This is the vessel of a camping water jug; a cap and a tap are fitted to it. Heights are from the ground.
- Holds at least 15 L of cold drinking water, with the level visible.
- Room: 290 mm across, 400 mm high.
- Has a handle that bears 470 N upward, with finger room 70 mm wide and 25 mm deep.
- Cap: female thread 100.8 mm inside and 104.4 mm at its root, 6 mm pitch. Its gasket seals on a flat ring between 94 and 96 mm across, and its skirt reaches 18 mm below that ring. A hand must pass: 80 mm clear.
- Tap: 16.5 mm shank, clamped between 25 mm washers on both faces of the wall. Its spout reaches 28.6 mm below the shank's axis and must clear the ground. It should sit as low as it can.
- Tight at 0.1 bar.
- 100,000 a year. Moulds are two plain halves, without a moving base.

A visible level and a 470 N handle point to clear polycarbonate, extrusion blown with its handle in one piece. The mould parts through neck and handle.

The body is round, so its 1.5 mm wall works in hoop tension, and raised bands stiffen it. The hollow bar, about 30 mm across, stands in a recess with 4° of draft and 32 mm of finger room.

With no moving base, the floor can only be a gentle dome: 10 mm high at 12.5°, so that it flexes off the mould while hot. A flat ring round it carries the jug, and a 0.5 mm groove keeps the pinch seam off the ground.

The neck turns inward at the top. Faced and bored to 90 mm, it leaves a land 3.7 mm wide for the gasket. Its thread is 1.8 mm deep and coarse, which blowing can form.

The tap's hole, 17 mm, is drilled in a flat pad at 31 mm, which leaves 2.4 mm under the spout.

CAD program (FreeCAD, mm):

```python
"""Jug."""

import FreeCAD as App
import Part
from FreeCAD import Vector
from math import hypot, radians, sin, tan

NECK = dict(root=50, crest=51.8, pitch=6, flat=1.2, flank=30)
WALL = 1.5
BAND_R, WALL_R, RIM_Z = 130, 122.5, 394.8
MOUTH_R, FACING = 45, 0.3  # the neck's top turns inward, and is faced and bored to a flat land
DOME_R, DOME_H, CROWN_R, HEEL_R = 60, 10, 15, 24
SEAM_R, SEAM_H = 25, 0.5  # the pinch seam crosses the ring in a groove, clear of the ground
SHOULDER = [(113, 332, 20), (NECK["root"], 358, 3)]
OUTLINE = [  # radius, height, blend
    (CROWN_R, DOME_H, 120), (DOME_R, 0, 30), (BAND_R, 0, HEEL_R), (BAND_R, 48, 14), (WALL_R, 57, 4),  # dome, standing ring, heel
    (WALL_R, 73, 4), (BAND_R, 81, 10), (BAND_R, 108, 14), (WALL_R, 117, 4),  # lower band
    (WALL_R, 269, 4), (BAND_R, 278, 10), (BAND_R, 308, 18), (118.5, 317, 3), *SHOULDER,  # upper band
    (NECK["root"], 369.5, 1), (52.4, 372.5, 2.5), (NECK["root"], 375.5, 1),  # bead under the cap
    (NECK["root"], RIM_Z + FACING, 2.5), (MOUTH_R - 1.5, RIM_Z + FACING, 1)]
BELT_Z, BELT_H, BELT_END, BELT_BLEND = 207, 44, -41, 11  # the band that stops short of the handle
RECESS_X, RECESS_Z, RECESS_H, RECESS_R, RECESS_DRAFT = -61, 194.5, 98, 16, 4
GRIP_X, GRIP_R = -108.5, 15.5
CREST_BLEND, GRIP_BLEND, RECESS_BLEND, ROOT_BLEND = 60, 10, 6, 3
ETCH, ETCH_RADII, ETCH_GRIP = 0.2, (85, 103), 78
NECK_THREAD_Z, NECK_TURNS = 380, 1.75
TAP_Z = 31
PAD_Y, PAD_D, TAP_HOLE = -130.3, 27, 17  # flat pad and hole behind the tap

UP, DOWN = Vector(0, 0, 1), Vector(0, 0, -1)


def turned(*points):
    """A solid of revolution about Z through points (radius, height)."""
    outline = [Vector(r, 0, z) for r, z in points]
    return Part.Face(Part.makePolygon(outline + outline[:1])).revolve(Vector(), UP, 360)


def ridge(thread, z, turns):
    """A trapezoid wound about Z, starting at +Y at height z."""
    foot, crest, flat = thread["root"] - 0.3, thread["crest"], thread["flat"]
    half = flat / 2 + (crest - foot) * tan(radians(thread["flank"]))
    helix = Part.makeHelix(thread["pitch"], thread["pitch"] * turns, crest)
    profile = Part.makePolygon([
        Vector(foot, 0, -half), Vector(crest, 0, -flat / 2),
        Vector(crest, 0, flat / 2), Vector(foot, 0, half), Vector(foot, 0, -half)])
    winding = Part.Wire(helix).makePipeShell([profile], True, True)
    return winding.rotated(Vector(), UP, 90).translated(Vector(0, 0, z))


def on_cylinder(edge, radius, x=0):
    """A test for edges that lie on an upright cylinder about (x, 0), without its seam."""
    p = edge.valueAt((edge.FirstParameter + edge.LastParameter) / 2)
    seam = isinstance(edge.Curve, Part.Line) and abs(p.y) < 0.01
    return abs(hypot(p.x - x, p.y) - radius) < 0.01 and not seam


def blended(corners):
    """A closed wire in the XZ plane around corners (x, z, blend)."""
    points = [Vector(x, 0, z) for x, z, _ in corners]
    bends = []
    for i, (_, _, blend) in enumerate(corners):
        tip = points[i]
        back = (points[i - 1] - tip).normalize()
        ahead = (points[(i + 1) % len(points)] - tip).normalize()
        half = back.getAngle(ahead) / 2
        reach = blend / tan(half)
        middle = tip + (back + ahead).normalize() * (blend / sin(half) - blend)
        bends.append((tip + back * reach, middle, tip + ahead * reach, blend))
    edges = []
    for (start, middle, end, blend), following in zip(bends, bends[1:] + bends[:1]):
        if blend:
            edges.append(Part.Arc(start, middle, end).toShape())
        edges.append(Part.LineSegment(end, following[0]).toShape())
    return Part.Wire(edges)


def rounded(left, right, z, height, blend):
    """A rounded rectangle in the XZ plane, centred on height z."""
    low, high = z - height / 2, z + height / 2
    return blended([(left, low, blend), (right, low, blend), (right, high, blend), (left, high, blend)])


def half_profile(top, inset):
    """The jug's section on one side of its axis, inset from the outline."""
    # the straight side starts beyond the axis, and the inset brings it back onto it
    profile = Part.Face(blended([
        (-inset, DOME_H, 0), *OUTLINE, (OUTLINE[-1][0], top + inset, 0), (-inset, top + inset, 0)]))
    if inset:
        profile = profile.makeOffset2D(-inset)
    return profile


def jug_form(top, inset=0):
    """The jug as a solid, inset from its outer face, with its neck run on to top."""
    openings = []
    for y in (-BAND_R, 0, BAND_R):
        spread = inset + abs(y) * tan(radians(RECESS_DRAFT))
        opening = rounded(RECESS_X - WALL_R - spread, RECESS_X + spread,
                          RECESS_Z, RECESS_H + 2 * spread, RECESS_R + spread)
        openings.append(opening.translated(Vector(0, y, 0)))
    recess = Part.makeLoft(openings, True, True)
    crest = [e for e in recess.Edges if abs(e.CenterOfMass.y) < 0.01]
    recess = recess.makeFillet(CREST_BLEND - inset, crest)
    # cylinders drawn downward have their seam at -X, here outside the jug
    grip = Part.makeCylinder(GRIP_R - inset, 2 * RECESS_H, Vector(GRIP_X, 0, RECESS_Z + RECESS_H), DOWN)
    recess = recess.cut(grip)
    grip_ends = [e for e in recess.Edges if on_cylinder(e, GRIP_R - inset, GRIP_X)]
    recess = recess.makeFillet(GRIP_BLEND + inset, grip_ends)

    belt_side = rounded(BELT_END + inset, BELT_END + inset + 2 * BAND_R,
                        BELT_Z, BELT_H - 2 * inset, BELT_BLEND + 1 - inset)
    belt = Part.Face(belt_side.translated(Vector(0, -2 * BAND_R, 0))).extrude(Vector(0, 4 * BAND_R, 0))
    belt = belt.common(Part.makeCylinder(BAND_R - inset, RIM_Z, Vector(0, 0, RIM_Z), DOWN))
    belt_rim = [e for e in belt.Edges if on_cylinder(e, BAND_R - inset)]
    belt = belt.makeFillet(BELT_BLEND - inset, belt_rim)

    form = half_profile(top, inset).revolve(Vector(), UP, 360).cut(recess)
    handle_side = [e for e in form.Edges
                   if e.CenterOfMass.x < BELT_END and on_cylinder(e, WALL_R - inset)]
    form = form.makeFillet(RECESS_BLEND - inset, handle_side)

    form = form.fuse(belt)
    around_belt = [e for e in form.Edges
                   if e.CenterOfMass.x > BELT_END - 1
                   and abs(e.CenterOfMass.z - BELT_Z) < BELT_H / 2
                   and on_cylinder(e, WALL_R - inset)]
    form = form.makeFillet(ROOT_BLEND + inset, around_belt)

    pad_r = (PAD_D - inset) / 2
    pad = Part.makeCone(pad_r, pad_r + 8 * tan(radians(40)), 8,
                        Vector(0, PAD_Y + inset, TAP_Z), Vector(0, 1, 0))
    seam = Part.makeCylinder(SEAM_R + inset, 2 * BAND_R,
                             Vector(BAND_R, 0, SEAM_H - SEAM_R), Vector(-1, 0, 0))
    return form.fuse(pad).cut(seam)


def grip_land(x, radius):
    """The etched length of the grip, on an upright cylinder about (x, 0)."""
    half, foot, face = ETCH_GRIP / 2, radius - ETCH, radius + ETCH
    land = turned((0, -half), (foot, -half), (face, 2 - half), (face, half - 2), (foot, half), (0, half))
    # turned so that the seam misses the grip
    return land.rotated(Vector(), UP, 165).translated(Vector(x, 0, RECESS_Z))


def shoulder_land():
    (r0, z0, _), (r1, z1, _) = SHOULDER
    inner, outer = ETCH_RADII
    corners = (inner - 1, -ETCH), (inner, ETCH), (outer, ETCH), (outer + 1, -ETCH)
    return turned(*[(r, z0 + (z1 - z0) * (r0 - r) / (r0 - r1) + up) for r, up in corners])


def jug_outside(top):
    return (
        jug_form(top)
        .fuse(grip_land(GRIP_X, GRIP_R).common(grip_land(0, WALL_R)))
        .fuse(shoulder_land())
        .fuse(ridge(NECK, NECK_THREAD_Z, NECK_TURNS))
    )


hollow = dict(NECK, root=NECK["root"] - WALL, crest=NECK["root"] - WALL + 0.35, flat=0.5)  # the wall follows the thread
facing = Part.makeCylinder(BAND_R, 10, Vector(0, 0, RIM_Z))
mouth = Part.makeCylinder(MOUTH_R, 2 * WALL, Vector(0, 0, RIM_Z - 2 * WALL))
tap_hole = Part.makeCylinder(TAP_HOLE / 2, 2 * WALL, Vector(0, PAD_Y, TAP_Z), Vector(0, 1, 0))

result = (
    jug_outside(RIM_Z + 5)
    .cut(jug_form(RIM_Z + 6, WALL))
    .cut(ridge(hollow, NECK_THREAD_Z, NECK_TURNS))
    .cut(facing)
    .cut(mouth)
    .cut(tap_hole)
)
Part.show(result)
```
